The casualty on a tracked carrier lies right beside the running track, and this guard stands between them. Positions are forward of the vehicle's middle and above the ground, in mm. It closes the inner side of a 1.5 mm bent hood with the profile (-920, 465), (-920, 575), (-805, 930), (750, 930), (1000, 665), (1000, 540), inside bend radius 2 mm. Along this side the hood's edge is bent over into a lip 22 mm deep; the wall lies flat against the lip's track side and is joined to it.

Four uprights 20 mm wide stand behind it at ±265 and ±635. At each, an M8 rivet nut with a 15 mm head lies at height 485 and a welded 16 mm boss at 555. M8 grip bolts pass at height 865, at 265 and 635. The hull's side covers everything below 580 between -820 and 820. On a 30 degree side slope a 150 kg casualty leans on it with 740 N. Mud and stones strike the other side. Forty a year.

Four uprights back this wall and take the casualty's lean, so the sheet only has to bridge the gaps between them. I use 1.5 mm 5052-H32, the same thickness as the hood, so the two weld together evenly. It is laser-cut and stays flat.

The outline is the hood's profile drawn in by 3.5 mm, which is the bend radius plus the sheet, so the wall seats inside the hood without riding on its bends. Its lower edge runs at 540, overlapping the hull's side by 40 mm. Behind the rear upright there is soon no hull to hide the track, so there the wall drops to about 468.

At each upright a tab 40 mm wide reaches down to 465, between the hull and the upright. Holes of 16 mm clear the rivet nuts' heads, and 22 mm holes clear the bosses with their welds, so the wall lies flat on the hull. The grip bolts get 9 mm holes.

CAD program (CadQuery, mm):

```python
"""Fender wall."""

import cadquery as cq

TUBE = 50
HULL_Y = 820
FLOOR_Z = 240
TOP_Z = 580
CROSS_Y = 265
POST_Y = 635
POST_H = TOP_Z - FLOOR_Z - 2 * TUBE
RIVET_NUT_D = {6: 9, 8: 11}
RIVET_NUT_RIM = 2
CLEAR = {3: 3.4, 4: 4.5, 5: 5.5, 6: 6.6, 8: 9, 10: 11, 12: 13, 16: 17}  # ISO 273 clearance holes
FENDER_T = 1.5
FENDER_BEND_R = 2
FENDER_TOP = 930
FENDER_LINE = ((-920, 465), (-920, 575), (-805, FENDER_TOP), (750, FENDER_TOP), (1000, 665), (1000, 540))
BRACKET_W = 20
BOSS_D = 16
BRACKETS_Y, BRACKET_BOLTS_Z = (-POST_Y, -CROSS_Y, CROSS_Y, POST_Y), (485, TOP_Z - TUBE / 2)
GRIP_Z = 865

(_, foot), (_, edge) = FENDER_LINE[0], FENDER_LINE[-1]
wall = (
    cq.Workplane("XY")
    .polyline([*reversed(FENDER_LINE[:-1]), (FENDER_LINE[-1][0], foot)])
    .close()
    .offset2D(-FENDER_BEND_R - FENDER_T, "intersection")
    .extrude(FENDER_T)
    .moveTo(BRACKETS_Y[0], edge - POST_H)
    .rect(3 * HULL_Y, POST_H, centered=False)
    .cutBlind(FENDER_T)
    .pushPoints([(y, (foot + edge) / 2) for y in BRACKETS_Y])
    .rect(BRACKET_W + 20, edge - foot)
    .extrude(FENDER_T)
)
for z, d in zip(BRACKET_BOLTS_Z, (RIVET_NUT_D[8] + 2 * RIVET_NUT_RIM + 1, BOSS_D + 6)):  # clear of the rivet nut's head, and of the boss's weld
    wall = wall.pushPoints([(y, z) for y in BRACKETS_Y]).circle(d / 2).cutBlind(FENDER_T)
wall = wall.pushPoints([(y, GRIP_Z) for y in BRACKETS_Y[2:]]).circle(CLEAR[8] / 2).cutBlind(FENDER_T)

result = wall
```
